- Task: carry a holding brake's torque, up to 5.7 N m, from its friction disc to the motor shaft, with little play.
- Datum: the hub's end toward the shaft's tail, z = 0.
- Shaft: 11.02 mm seat, with a 4 x 4 x 12 key centred at z = 7 in a keyway 2.5 deep. A 13 mm shoulder stops the hub at z = 14, and a circlip holds it at z = 0.
- Disc: steel carrier 1.5 thick, between z = 11 and 12.7, free to slide 0.2 mm. Its hole has 16 spline gaps, 20.6 mm across the tooth crests and 24.2 across the floors, with 20 degree flanks.
- The brake's magnet and armature surround the hub up to z = 9.7 with a 22 mm bore. A fixed face lies at z = 15.
- Assembly: the brake is slid on blind from the tail, with its coil powered and its disc loose, up to 1.15 mm off the brake's centre.
- Dry, dusty with lining wear, up to 100 C.
- 20,000 a year.

Sintered steel suits a short spline: the die forms all 16 teeth, and only the bore and keyway are finished, by reaming and broaching.

The teeth are 4 mm long, from z = 10 to 14, so the disc stays on them throughout its travel. At 11.1 mm radius, 5.7 N m is 514 N, or 32 N a tooth if all share it. Flank play of 0.05 mm a side gives 0.5 degrees.

Below the teeth runs a plain collar of 20.4 mm. It passes the 22 mm bore with 0.8 mm all round, and leaves 2.9 mm of wall over the keyway, or 1.5 mm at its coned end.

The collar also centres the disc in the blind assembly. It starts with a cone, 17.6 mm at its end, which catches a disc up to 1.5 mm off centre. Past the cone, a 0.2 mm land may still call for a nudge. The collar then centres the disc before the teeth meet, and these have bevelled ends. Neither turns the disc: where tooth meets tooth, the brake must be turned about the shaft, by up to one pitch of 22.5 degrees, until the disc slips on.

The 11 mm bore is 0.02 mm tight on the shaft, so the key does not work loose.

CAD program (FreeCAD, mm):

```python
"""Brake hub. The collar is as wide as the spline's root, so it centres the disc before the teeth meet."""

from math import cos, pi, radians, sin, tan

import FreeCAD as App
import Part
from FreeCAD import Vector

EDGE = 0.3
BRAKE_SEAT_D = 11
KEY_PRESS = 0.03  # keyways P9
BRAKE_KEY = (4, 12)
HUB_KEYWAY_H = 1.8
SPLINE_TEETH = 16
SPLINE_DS = (20.4, 24)
SPLINE_FLANK = 20
SPLINE_H = 4
HUB_H = 14
SPLINE_LEAD_IN = 0.8
NOSE_W, NOSE_H, NOSE_LAND = 1.2, 2, 0.2  # the hub's cone draws a loose disc to the middle


def turned(point, angle):
    c, s = cos(radians(angle)), sin(radians(angle))
    return (point[0] * c - point[1] * s, point[0] * s + point[1] * c, *point[2:])


def around(points, count):
    return [turned(p, k * 360 / count) for k in range(count) for p in points]


def lean(height, angle):
    return height * tan(radians(angle))


def spline_corners(play=0):
    """The brake hub's teeth, grown by play."""
    root, tip = (d / 2 + 2 * play for d in SPLINE_DS)
    pitch = sum(SPLINE_DS) / 4
    foot, crest = (pi * pitch / SPLINE_TEETH / 2 + play - lean(r - pitch, SPLINE_FLANK) for r in (root, tip))
    return around([(root, -foot, 0.4), (tip, -crest, 0.4), (tip, crest, 0.4), (root, foot, 0.4)], SPLINE_TEETH)


def outline(corners, z):
    """A face at height z, from (x, y, radius) corners."""
    points = [Vector(x, y, z) for x, y, _ in corners]
    arcs = []
    for i, point in enumerate(points):
        radius = corners[i][2]
        back = (points[i - 1] - point).normalize()
        ahead = (points[(i + 1) % len(points)] - point).normalize()
        half = back.getAngle(ahead) / 2
        reach = radius / tan(half)
        middle = point + (back + ahead).normalize() * (radius / sin(half) - radius)
        arcs.append((point + back * reach, middle, point + ahead * reach))
    edges = []
    for arc, following in zip(arcs, arcs[1:] + arcs[:1]):
        edges.append(Part.Arc(*arc).toShape())
        edges.append(Part.LineSegment(arc[2], following[0]).toShape())
    return Part.Face(Part.Wire(edges))


def hub_bore(diameter, key_w):
    bore = Part.makeCylinder(diameter / 2, HUB_H)
    keyway = Part.makeBox(diameter / 2 + HUB_KEYWAY_H, key_w, HUB_H, Vector(0, -key_w / 2, 0))
    return bore.fuse(keyway).removeSplitter()


def spline_lead_in():
    """Bevels the ends of the teeth that the disc meets first, from their roots."""
    (root, tip), base = (d / 2 for d in SPLINE_DS), Vector(0, 0, HUB_H - SPLINE_H)
    ring = Part.makeCylinder(tip + 1, SPLINE_LEAD_IN, base)
    return ring.cut(Part.makeCone(root, tip - EDGE, SPLINE_LEAD_IN, base))


def hub_nose():
    """What the collar lacks at its end: a cone, and a land that keeps the punch's rim thick."""
    root = SPLINE_DS[0] / 2
    cone = Part.makeCone(root - NOSE_LAND - NOSE_W, root - NOSE_LAND, NOSE_H)
    return Part.makeCylinder(root, NOSE_H).cut(cone)


hub = Part.makeCylinder(SPLINE_DS[0] / 2, HUB_H - SPLINE_H)
teeth = outline(spline_corners(), HUB_H - SPLINE_H).extrude(Vector(0, 0, SPLINE_H))
hub = hub.fuse(teeth).removeSplitter()
hub = hub.cut(spline_lead_in()).cut(hub_nose())
hub = hub.cut(hub_bore(BRAKE_SEAT_D, BRAKE_KEY[0] - KEY_PRESS))
hub = hub.cut(
    Part.makeCone(BRAKE_SEAT_D / 2 - EDGE, BRAKE_SEAT_D / 2 + EDGE, 2 * EDGE, Vector(0, 0, HUB_H - 2 * EDGE))
)

result = hub.removeSplitter()
Part.show(result)
```
